A laser scanner hangs at the right front corner of our robot, where it will meet kerbs. Put something beneath it that takes the blow: 58 kg at 1 m/s, stopped in 15 mm, about 2 kN from ahead.

Distances are outboard of the side plate and ahead of the wheel axle; heights are from the ground.

- Scanner: centred 77 out, 307 ahead; underside 92 high; its cover has a 66 mm radius.
- Mounting plate: lower edge 84 high, 224 to 234 ahead, with M5 threads 38, 84 and 130 out.
- Side plate: holes for M6 screws from inside, 201 and 218 ahead, 76.5 high.
- Roller bracket: 12 mm thick on the side plate, from 238 ahead forward. A screw head stands 3.3 mm proud of it, 247 ahead and 81 high. A washer reaches 66 high.

Never block the scanner's view. Outdoors, 60 a year.

A flat plate under the scanner shields it and stays out of its view. It is laser-cut from 15 mm aluminium, lies from 69 to 84 mm high, and is powder coated. That leaves 8 mm to the scanner and 3 to the washer.

The rounded front follows the scanner's cover and stands 2 mm proud of it ahead and outboard, so a kerb ahead hits the plate first. Toward the roller bracket the plate falls back, and at its inner edge the cover overhangs it by 2 mm. The inner edge passes the roller bracket by 1 mm, with a shallow recess for the screw head.

Three screws hang the plate from the mounting plate, but they alone would bend that plate backward. So a tail, 44 mm wide, runs to the side plate and is tapped for two M6 screws. A central blow lands 77 mm outboard and pries at the tail's rear corner. The front screw then sees 2000 × 77 × 26 / (26² + 9²) = 5.3 kN, against about 9 kN at yield for stainless M6. The threads are 19 mm deep, as aluminium needs the length.

The model, in OpenSCAD:

```openscad
/*
Scanner guard. Its tail is a gusset, which takes a blow from ahead straight into the side plate.

The robot faces -y. x = 0 is its middle, y = 0 the wheel axle and z = 0 the ground; the side plate's outer face is at x = -166.
*/

$fn = 192;
eps = 0.01;

SIDE_IN = 158;
SIDE_T = 8;
SIDE_OUT = SIDE_IN + SIDE_T;
BRACKET_T = 12;
BRACKET_REAR = -238;
SCAN_X = -243;
SCAN_Y = -307;
SHROUD_R = 66;
MAST_Y = -234;
MAST_T = 10;
GUARD_TOP = 84;
GUARD_T = 15;
GUSSET_REAR = -192;
PITCH_M6 = 1;
CLEAR_M5 = 5.5;

GUSSET_SCREWS = [for (y = [-218, -201]) [-SIDE_OUT, y, GUARD_TOP - GUARD_T / 2]];
GUARD_SCREWS = [for (x = [-296, -250, -204]) [x, MAST_Y + MAST_T / 2, GUARD_TOP - GUARD_T]];

rear = MAST_Y + MAST_T;
inner = -SIDE_OUT - BRACKET_T - 1;
outer = SCAN_X - SHROUD_R - 2;
radius = inner - SCAN_X;

gusset = [
    [inner - 5, BRACKET_REAR + 2, 2],
    [-SIDE_OUT, BRACKET_REAR + 2, 1],
    [-SIDE_OUT, GUSSET_REAR, 1],
    [inner - 11, GUSSET_REAR, 10],
    [SCAN_X, rear + 4, 20]
];

function xy(c) = [c[0], c[1]];

// The points of an arc of radius r that rounds the corner at p, between a and b.
function fillet(a, p, b, r) =
    let (
        u = (p - a) / norm(p - a),
        v = (b - p) / norm(b - p),
        heading = atan2(u[1], u[0]),
        turn = atan2(u[0] * v[1] - u[1] * v[0], u * v),
        side = sign(turn) * r,
        centre = p - u * r * tan(abs(turn) / 2) + side * [-u[1], u[0]],
        steps = max(2, ceil($fn * abs(turn) / 360))
    )
    [for (i = [0 : steps])
        let (h = heading + turn * i / steps)
        centre + side * [sin(h), -cos(h)]];

// Draws a closed outline. A corner is [x, y, radius].
module outline(corners) {
    n = len(corners);
    points = [for (k = [0 : n - 1])
        each fillet(xy(corners[(k + n - 1) % n]), xy(corners[k]),
                    xy(corners[(k + 1) % n]), corners[k][2])];
    m = len(points);
    // Arcs that meet share one point.
    polygon([for (k = [0 : m - 1])
        if (norm(points[(k + 1) % m] - points[k]) > 1e-6) points[k]]);
}

// A hole along +z, open at z = 0.
module drill(diameter, depth) {
    translate([0, 0, -eps])
        cylinder(d = diameter, h = depth + eps);
}

// A blind metric thread, with its core hole three pitches deeper.
module tap(size, pitch, length) {
    drill(size, length);
    drill(size - pitch, length + 3 * pitch);
}

difference() {
    translate([0, 0, GUARD_TOP - GUARD_T])
        linear_extrude(GUARD_T)
            outline(concat(
                [
                    [outer, SCAN_Y - SHROUD_R - 2, radius + 2],
                    [inner, SCAN_Y - SHROUD_R - 2, radius + 2],
                    [inner, -264, 6],
                    [inner - 5, -257, 6]
                ],
                gusset,
                [[outer, rear + 4, 8]]
            ));

    for (place = GUARD_SCREWS)
        translate(place)
            drill(CLEAR_M5, GUARD_T + eps);

    for (place = GUSSET_SCREWS)
        translate(place)
            rotate([0, -90, 0])
                tap(6, PITCH_M6, 19);
}
```
